Clips hold two monitors behind thin panels. One shape should serve both. Dimensions run from the clip's stud, toward the monitor.
- Fixing: an M4 stud on the panel's back, with a 5.5 mm flange at its root, and a flange nut 10 mm across.
- A foam gasket starts at 17 mm.
- The large monitor's edge is at 25 mm, the small one's at 17 mm. The back of each lies 16 mm behind the panel's back.
- Electronics on the monitor's back start at 48 mm on the small one and 58 mm on the large.
- On the large monitor the clip is a seat: a guest's push, 100 N rearward, may fall on one clip alone.
- On the small one it presses the monitor on to its gasket.
- 800 a year, indoors.

The clip has to step 16 mm up from the panel and reach over a monitor's edge, so it is a Z. It is laser cut from 2 mm 5052-H32, folded twice and tumbled.

The riser's outer face is at 15 mm, 2 mm short of the gasket. The toe ends at 36 mm: it overlaps the large monitor by 11 mm and the small one by 19 mm, and stays 12 mm clear of the nearer electronics. The heel runs 20 mm the other way and props the clip against the panel when the toe is pushed back.

The width of 34 mm comes from the guest's push. The load sits at the monitor's edge, 25 mm from the stud. With a 6 mm hole, 28 mm of sheet remains, so the stress is 100 x 25 / (28 x 2² / 6) = 134 MPa, below yield. The hole clears the stud's flange, so the clip lies flat.

The model, in OpenSCAD:

```openscad
// Retainer. A Z clip about its stud; the toe is a seat for the main screen, or presses the rear one on to its gasket.

$fn = 96;
eps = 0.01;

SHEET = 2;  // aluminium sheet
SHEET_R = 2;  // its bend radius
STUD_HOLE = 6;  // clears the flange of an M4 ISO 13918 weld stud
SCREEN_SLAB = 14;
GASKET_SET = 2;
RETAINER_W = 34;
RETAINER_HEEL = 20;
RETAINER_REACH = 17;
RETAINER_TOE = 19;
SCREEN_BACK = GASKET_SET + SCREEN_SLAB;
CORNER_R = 3;

function arc(centre, r, from, to, steps = $fn / 4) =
    [for (i = [0:steps]) let (a = from + (to - from) * i / steps) centre + r * [cos(a), sin(a)]];

// The section of the folded sheet, with y along the clip and z up.
module folded() {
    outer = SHEET_R + SHEET;
    tip = RETAINER_REACH + RETAINER_TOE;
    heel_bend = [RETAINER_REACH - SHEET_R - outer, outer];
    toe_bend = [RETAINER_REACH, SCREEN_BACK - SHEET_R];

    polygon(concat(
        [[-RETAINER_HEEL, 0]],
        arc(heel_bend, outer, -90, 0),
        arc(toe_bend, SHEET_R, 180, 90),
        [[tip, SCREEN_BACK], [tip, SCREEN_BACK + SHEET]],
        arc(toe_bend, outer, 90, 180),
        arc(heel_bend, SHEET_R, 0, -90),
        [[-RETAINER_HEEL, SHEET]]
    ));
}

// The clip from above, with its rounded corners and the hole for the stud.
module outline() {
    difference() {
        offset(r = CORNER_R) offset(delta = -CORNER_R)
            translate([-RETAINER_W / 2, -RETAINER_HEEL])
                square([RETAINER_W, RETAINER_HEEL + RETAINER_REACH + RETAINER_TOE]);
        circle(d = STUD_HOLE);
    }
}

intersection() {
    rotate([90, 0, 90])
        linear_extrude(RETAINER_W, center = true)
            folded();
    translate([0, 0, -eps])
        linear_extrude(SCREEN_BACK + SHEET + 2 * eps)
            outline();
}
```
